The block joins a small motor to two parallel plates that carry its gears. Datum: the motor's front face is z = 0, with its axis at x = y = 0; y runs across the plates.

- Motor: pilot 3.97 mm, 0.7 high; M1.6 threads at x = ±4.5, 1.2 deep, for countersunk screws 3 mm long.
- Plates: 0.9 thick, inner faces at y = ±4.1. They are 12 wide down to z = 1.8, then 8.4 wide down to z = 0, with inner corners of R0.3. Each takes an M1.6 x 3 screw at x = 0, z = 1.8.
- Worm on the axis: a 1.8 mm hub from z = 2.0, then 4.2 mm from z = 2.8, with a 0.6 chamfer.
- A gear at x = 3.7 comes down to z = 2.06, between y = -1.1 and 1.3.

The worm pulls or pushes with 8 N. The unit's slot is 12.5 x 12 mm. Quantity: 100,000 yearly.

The plates need seats, lugs and screw bosses on one small body. A zinc die casting gives them in one shot, and 100,000 a year pays for the die. All of it opens along z, with 1° of draft on the outside.

The body is 12 x 10 mm and 1.8 thick, 0.26 mm clear of the gear. Seats 8.5 mm wide and 8.2 mm apart take the plates between four corner lugs. The lugs are chamfered to lead the plates in, and relieved by 0.4 for the R0.3 corners.

The plate screws enter at the block's front edge, where half of each thread would hang in air. A 3 mm boss closes round each one. It is 1.9 mm long and ends 2.2 mm from the axis, clear of the worm.

The pilot bore is reamed to 4 mm, and the plate screws' threads are tapped after casting. Countersinks keep the motor screws' heads flush below the gear.

CAD program (build123d, mm):

```python
"""Motor block."""

from build123d import *

WIDTH = 12
HEIGHT = 10
PLATE = 0.9
GAP = HEIGHT - 2 * PLATE
MID = HEIGHT / 2
TONGUE, NOTCH_CORNER = 8.4, 0.3  # the plates' ends between the block's lugs
BLOCK, BLOCK_CORNER = 1.8, 0.4
LUG_PLAY = 0.05
LUG_RELIEF = NOTCH_CORNER + 0.1  # chamfer on the lugs, clear of the notches' round corners
BOSS_D, BOSS_H = 3, 1.9  # under the plate screws
DRAFT = 1  # of the die-cast block
LEAD_IN, BREAK = 0.2, 0.1  # chamfer on the pilot bore and the lugs, and the margin that finds the lugs' outer edges
THREAD = 1.6
SCREW_HOLE = 1.8
SCREW_HEAD = 2.4
TAP_MOUTH = 2  # chamfer of the block's tapped holes
PILOT_D = 4
MOTOR_SCREW_PITCH = 9


def rims(part, *where):
    """The circular edges about Z at each (diameter, z)."""
    circles = part.edges().filter_by(GeomType.CIRCLE)
    return [e for e in circles for d, z in where if abs(e.radius - d / 2) < 1e-4 and (e.arc_center - Vector(0, 0, z)).length < 1e-4]


def block_casting():
    """The motor seats on z = 0 and the gears lie above; the die opens along z."""
    with BuildPart() as block:
        with BuildSketch(Plane.XY.offset(BLOCK)):
            RectangleRounded(WIDTH, HEIGHT, BLOCK_CORNER)
        extrude(amount=-BLOCK, taper=DRAFT)
        with BuildSketch(), GridLocations(0, HEIGHT, 1, 2):  # seats of the plates, between the lugs
            Rectangle(TONGUE + 2 * LUG_PLAY, 2 * PLATE)
        extrude(amount=BLOCK, mode=Mode.SUBTRACT)
        cheeks = [e for e in block.edges() if abs(abs(e.center().X) - TONGUE / 2 - LUG_PLAY) < 1e-4]
        chamfer([e for e in cheeks if abs(e.center().Y) > MID - BREAK], LEAD_IN)  # leads the plates in between the lugs
        for side in (-1, 1):  # clears the notches' corners
            with BuildSketch(Plane((0, side * GAP / 2, BLOCK), x_dir=(side, 0, 0), z_dir=(0, side, 0))), GridLocations(TONGUE + 2 * LUG_PLAY, 0, 2, 1):
                RegularPolygon(LUG_RELIEF, 4)
            extrude(amount=PLATE, mode=Mode.SUBTRACT)
        for side in (-1, 1):
            with BuildSketch(Plane((0, side * GAP / 2, BLOCK), x_dir=(1, 0, 0), z_dir=(0, -side, 0))):
                Circle(BOSS_D / 2)
            extrude(amount=BOSS_H)
        fillet([e for e in block.edges().filter_by(Axis.Y).filter_by_position(Axis.Z, BLOCK, BLOCK) if abs(e.center().X) < BOSS_D], BLOCK_CORNER)
        with Locations((0, 0, BLOCK)), GridLocations(MOTOR_SCREW_PITCH, 0, 2, 1):
            CounterSinkHole(SCREW_HOLE / 2, SCREW_HEAD / 2, counter_sink_angle=90)
    return block.part


with BuildPart() as block:
    add(block_casting())
    Hole(PILOT_D / 2)  # takes the pilot of the N20 motor
    chamfer(rims(block, (PILOT_D, 0)), LEAD_IN)
    for side in (-1, 1):  # M1.6 for the plate screws
        with Locations(Plane((0, side * GAP / 2, BLOCK), z_dir=(0, side, 0))):
            CounterSinkHole(THREAD / 2, TAP_MOUTH / 2, GAP / 2, counter_sink_angle=90)

result = block.part
```
